This plate ends a row-spanning cleaning robot. Places are (x, height above glass), mm.

- Rails: M8 (±180, 181); brackets M6 (±180, 141).
- Axle housings: pilot 40 (±150, 50), four M5 on 52.
- Travel motor: boss 32 (110, 152), four M5 on 44.
- Idler: M6 (45, 108 to 130).
- Brush bearing: body 42, ears 14 on 53, height 54 to 59; clamps M6 (±50, 56.5).
- Brush motor: diameter 56 (-98, 156), moving 8 along 135 degrees; clamps M6, 84 apart across that.
- Distributor: 8 mm socket (0, 182), M3 ±45.
- Sensor bracket: M3 (-95, 50), (-82, 50). Lead clips: M4 (-84.5, 72), (-84.5, 92), (-18, 117.5).
- Guide-roller pins: pilot 12, below, x ±88, 20 outward; each takes 800 N outward, 35 below glass. Their M8 bolts end in a steel bar, 220 x 30 x 8, which lies on the lower wall inside and spreads their leverage along it.

A cover, 397 x 197 inside, hangs on top at 208.5; M4 at x ±112 above, ±186 below, 38 outward. Corner angles are welded in. Outdoors; 300 a year.

The pins decide this part. Their feet meet the lower wall 13.5 mm above the glass, so 800 N acts on a lever of 48.5 mm and makes 39 N m. A flat plate has nothing to hold a pin that stands downward, so I fold a pan with four walls 44.5 mm deep from 3 mm S355. The upper and lower walls lap the ends of the side walls with a gap of 0.4 mm, and the welded angles join them across it.

All the drive holes lie in one flat face and are cut in one laser set-up, so axles, motor and idler keep their chain distances. The idler's hole is an upright slot, and the brush motor's window is a slot along its own line. The brush bearing's window has 4 mm of room all round at mid-travel, for the height setting.

Outside, the pan is 395 x 195 mm, 2 mm less each way than the cover's inside. Two 5 mm holes in the lower wall drain it.

The model, in CadQuery:

```python
"""Near plate. X runs across, Y is the height above the glass, and Z points outward from the flat face's wheel side."""

import math
import cadquery as cq

SHEET = 1.5  # end covers, control case
PLATE = 3  # drive plates and pipe hangers
SEAM = 0.4  # gap where two folded walls meet
EAR = 0.5  # a wall widens this far beyond its bend
RAIL = 40  # profile 40 x 40, groove 8
RAIL_X, RAIL_Z = 180, 181
RAIL_BOTTOM = RAIL_Z - RAIL / 2
BRACKET_HOLE = 20
CLEAR = {3: 3.4, 4: 4.5, 5: 5.5, 6: 6.6, 8: 9}  # clearance holes, ISO 273
BOX_W, BOX_H, BOX_D, BOX_Z = 400, 200, 48, 10
COVER_PLAY = 1  # a side, for the bends of both pans and their coats; the cover hangs on the plate's top
FOAM_SET = 2
PLATE_W = BOX_W - 2 * (SHEET + COVER_PLAY)
PLATE_H = BOX_H - 2 * (SHEET + COVER_PLAY)
PLATE_D = BOX_D - SHEET - FOAM_SET
PLATE_TOP = BOX_Z + BOX_H - SHEET
PLATE_Y = PLATE_TOP - PLATE_H / 2
COVER_SCREW_Z, COVER_SCREW_TOP, COVER_SCREW_LOW = 38, 112, 186
DRAIN_D, DRAIN_X, DRAIN_Z = 5, 170, 18  # the boxes are drained, not sealed: their gaskets only shed the rain that creeps in on top
WHEEL_D = 100
WHEEL_X = 150
WHEEL_Y = WHEEL_D / 2
HOUSING_D = 40
HOUSING_PCD = 52
PILOT_PLAY = 0.3  # round a pilot in a cut hole
PITCH = 9.525
AXLE_TEETH = 13
SWEEP_TEETH = 17
BRUSH_LINKS = 44
MOTOR_D = 56
MOTOR_BOSS = 32
MOTOR_PCD = 44
TRAVEL_MOTOR = (110, 152)
BRUSH_MOTOR_ANGLE = 135  # seen from the brush; the motor's slide moves this way
MOTOR_SLIDE, MOTOR_WINDOW = 8, MOTOR_D + 1
SLIDE_BOLTS = 84
IDLER_X, IDLER_SLOT_Y, IDLER_SLIDE = 45, 119, 22  # the slot takes up 1.7% of chain wear
BRUSH_Y = 58
UNIT_BOLTS = 53
UNIT_EAR = 14
UNIT_BODY = 42
BRUSH_SLIDE, BRUSH_RISE = 5, 1  # the brush is lowered in slots as it wears
BEARING_SLIDE_BOLTS = 100
UNIT_WINDOW_Y, UNIT_WINDOW_PLAY = BRUSH_Y + BRUSH_RISE - BRUSH_SLIDE / 2, BRUSH_SLIDE + 3
ROLLER_X, ROLLER_OUT = 88, 20
PIN_PILOT = 12
TOOTH_BRACKET_X = -108
TOOTH_BRACKET_HOLES = (13, 26)
JUNCTION_Y = 182
JUNCTION_SCREW = 45
REAR_PORT_HOLE = 11
P_CLIP_SCREW = 9.5
TOOTH_LEAD_X, TOOTH_LEAD_Y = -75, 108  # the tooth sensor's lead lies on the plate, 4.7 under the chain's pins
TOOTH_CLIPS = ((TOOTH_LEAD_X, 72, 180), (TOOTH_LEAD_X, 92, 180), (-18, TOOTH_LEAD_Y, 90))  # place, and the way to the screw; one on each side of the chain
CLINCH_HOLE = {4: 5.4, 6: 8.7}


def pitch_radius(teeth):
    return PITCH / 2 / math.sin(math.pi / teeth)


def polar(centre, radius, angle):
    return (centre[0] + radius * math.cos(angle), centre[1] + radius * math.sin(angle))


def chain_path(wheels):
    """For wheels (centre, teeth, sense) in the chain's order: where it meets each, its wrap there and the free run after it, both in pitches."""
    runs = []
    for (a, na, sa), (b, nb, sb) in zip(wheels, wheels[1:] + wheels[:1]):
        step, apart = sa * pitch_radius(na) - sb * pitch_radius(nb), math.dist(a, b)
        runs.append((math.atan2(b[1] - a[1], b[0] - a[0]) + math.asin(step / apart), math.sqrt(apart**2 - step**2) / PITCH))
    return [(runs[k - 1][0] - sense * math.pi / 2, sense * (runs[k][0] - runs[k - 1][0]) % math.tau * teeth / math.tau, runs[k][1])
            for k, (_, teeth, sense) in enumerate(wheels)]


def tensioned(wheels_at, slack, tight, links):
    """The setting, between slack and tight, at which a chain of so many links is taut."""
    for _ in range(40):
        middle = (slack + tight) / 2
        if sum(wrap + run for _, wrap, run in chain_path(wheels_at(middle))) < links:
            slack = middle
        else:
            tight = middle
    return middle


def brush_wheels(distance):
    return [((0, BRUSH_Y), AXLE_TEETH, 1), (polar((0, BRUSH_Y), distance, math.radians(BRUSH_MOTOR_ANGLE)), SWEEP_TEETH, 1)]


BRUSH_WHEELS = brush_wheels(tensioned(brush_wheels, 100, 200, BRUSH_LINKS))
BRUSH_MOTOR = BRUSH_WHEELS[1][0]


def bolt_circle(centre, diameter):
    return [polar(centre, diameter / 2, math.radians(45 + 90 * k)) for k in range(4)]


def trough(width, length, depth, t):
    """A sheet with two walls folded up along Y, on an inside radius of one thickness."""
    low = (True, True, False)
    inside = (
        cq.Workplane("XY", origin=(0, 0, t))
        .box(width - 2 * t, length, depth - t, centered=low)
        .edges("|Y and <Z").fillet(t)
    )
    return (
        cq.Workplane("XY")
        .box(width, length, depth, centered=low)
        .edges("|Y and <Z").fillet(2 * t)
        .cut(inside)
    )


def pan(width, height, depth, t):
    """A sheet with four walls folded up; the walls along X lap the ends of those along Y."""
    bend = 2 * t
    walls = cq.Workplane("XY", origin=(0, 0, bend + EAR))
    rise = depth - bend - EAR
    return (
        trough(width, height - 2 * bend, depth, t)
        .union(trough(height, width - 2 * bend, depth, t).rotate((0, 0, 0), (0, 0, 1), 90))
        .union(walls.rarray(1, height - t, 1, 2).rect(width, t).extrude(rise))
        .union(walls.rarray(width - t, 1, 2, 1).rect(t, height - 2 * (t + SEAM)).extrude(rise))
    )


def oval(body, ear, centres):
    """A disc with two ears on the X axis, joined by their tangents."""
    lean = math.acos((body - ear) / centres)
    ear_x, ear_y = polar((centres / 2, 0), ear / 2, lean)
    body_x, body_y = polar((0, 0), body / 2, lean)
    tip = (centres + ear) / 2
    return (
        cq.Workplane("XY")
        .moveTo(ear_x, ear_y)
        .lineTo(body_x, body_y)
        .threePointArc((0, body / 2), (-body_x, body_y))
        .lineTo(-ear_x, ear_y)
        .threePointArc((-tip, 0), (-ear_x, -ear_y))
        .lineTo(-body_x, -body_y)
        .threePointArc((0, -body / 2), (body_x, -body_y))
        .lineTo(ear_x, -ear_y)
        .threePointArc((tip, 0), (ear_x, ear_y))
        .close()
    )


HOUSING_SCREWS = [p for s in (1, -1) for p in bolt_circle((s * WHEEL_X, WHEEL_Y), HOUSING_PCD)]
TOOTH_SCREWS = [(TOOTH_BRACKET_X + x, WHEEL_Y) for x in TOOTH_BRACKET_HOLES]
JUNCTION_SCREWS = [(s * JUNCTION_SCREW, JUNCTION_Y) for s in (-1, 1)]
CLIP_SCREWS = [polar((x, y), P_CLIP_SCREW, math.radians(angle)) for x, y, angle in TOOTH_CLIPS]
COVER_SCREWS = [(s * x, side) for x, side in ((COVER_SCREW_TOP, 1), (COVER_SCREW_LOW, -1)) for s in (-1, 1)]  # X, and 1 on top or -1 below
SLIDE_NUTS = [polar(BRUSH_MOTOR, SLIDE_BOLTS / 2, math.radians(BRUSH_MOTOR_ANGLE + s * 90)) for s in (-1, 1)]
BEARING_SLIDE_NUTS = [(s * BEARING_SLIDE_BOLTS / 2, UNIT_WINDOW_Y) for s in (-1, 1)]
BRACKET_NUTS = [(s * RAIL_X, RAIL_BOTTOM - BRACKET_HOLE) for s in (-1, 1)]

# X, wall (1 upper, -1 lower), Z and diameter of the holes for cover nuts, drains and guide pins
WALL_HOLES = [(x, side, COVER_SCREW_Z, CLINCH_HOLE[4]) for x, side in COVER_SCREWS]
WALL_HOLES += [(s * DRAIN_X, -1, DRAIN_Z, DRAIN_D) for s in (-1, 1)]
WALL_HOLES += [(s * ROLLER_X, -1, ROLLER_OUT, PIN_PILOT + PILOT_PLAY) for s in (-1, 1)]

plate = pan(PLATE_W, PLATE_H, PLATE_D, PLATE).translate((0, PLATE_Y, 0))

# What the laser cuts out of the flat face
flat_holes = [
    ([(-WHEEL_X, WHEEL_Y), (WHEEL_X, WHEEL_Y)], HOUSING_D + PILOT_PLAY),
    (HOUSING_SCREWS + bolt_circle(TRAVEL_MOTOR, MOTOR_PCD), CLEAR[5]),
    ([TRAVEL_MOTOR], MOTOR_BOSS + PILOT_PLAY),
    ([(-RAIL_X, RAIL_Z), (RAIL_X, RAIL_Z)], CLEAR[8]),
    (BRACKET_NUTS + BEARING_SLIDE_NUTS + SLIDE_NUTS, CLINCH_HOLE[6]),
    ([(0, JUNCTION_Y)], REAR_PORT_HOLE),
    # threads for tooth sensor bracket, distributor and lead clips
    (TOOTH_SCREWS + JUNCTION_SCREWS, 3),
    (CLIP_SCREWS, 4),
]
for places, diameter in flat_holes:
    plate = plate.cut(cq.Workplane("XY").pushPoints(places).circle(diameter / 2).extrude(PLATE))

idler_slot = (
    cq.Workplane("XY", origin=(IDLER_X, IDLER_SLOT_Y, 0))
    .slot2D(IDLER_SLIDE + CLEAR[6], CLEAR[6], 90)
    .extrude(PLATE)
)
motor_window = (
    cq.Workplane("XY", origin=(*BRUSH_MOTOR, 0))
    .slot2D(MOTOR_SLIDE + MOTOR_WINDOW, MOTOR_WINDOW, BRUSH_MOTOR_ANGLE)
    .extrude(PLATE)
)
unit_window = (
    oval(UNIT_BODY + UNIT_WINDOW_PLAY, UNIT_EAR + UNIT_WINDOW_PLAY, UNIT_BOLTS)
    .extrude(PLATE)
    .translate((0, UNIT_WINDOW_Y, 0))
)
plate = plate.cut(idler_slot).cut(motor_window).cut(unit_window)

for x, side, z, diameter in WALL_HOLES:
    plate = plate.cut(
        cq.Workplane("XZ", origin=(x, PLATE_Y + side * PLATE_H / 2, z))
        .circle(diameter / 2)
        .extrude(PLATE, both=True)
    )

result = plate
```
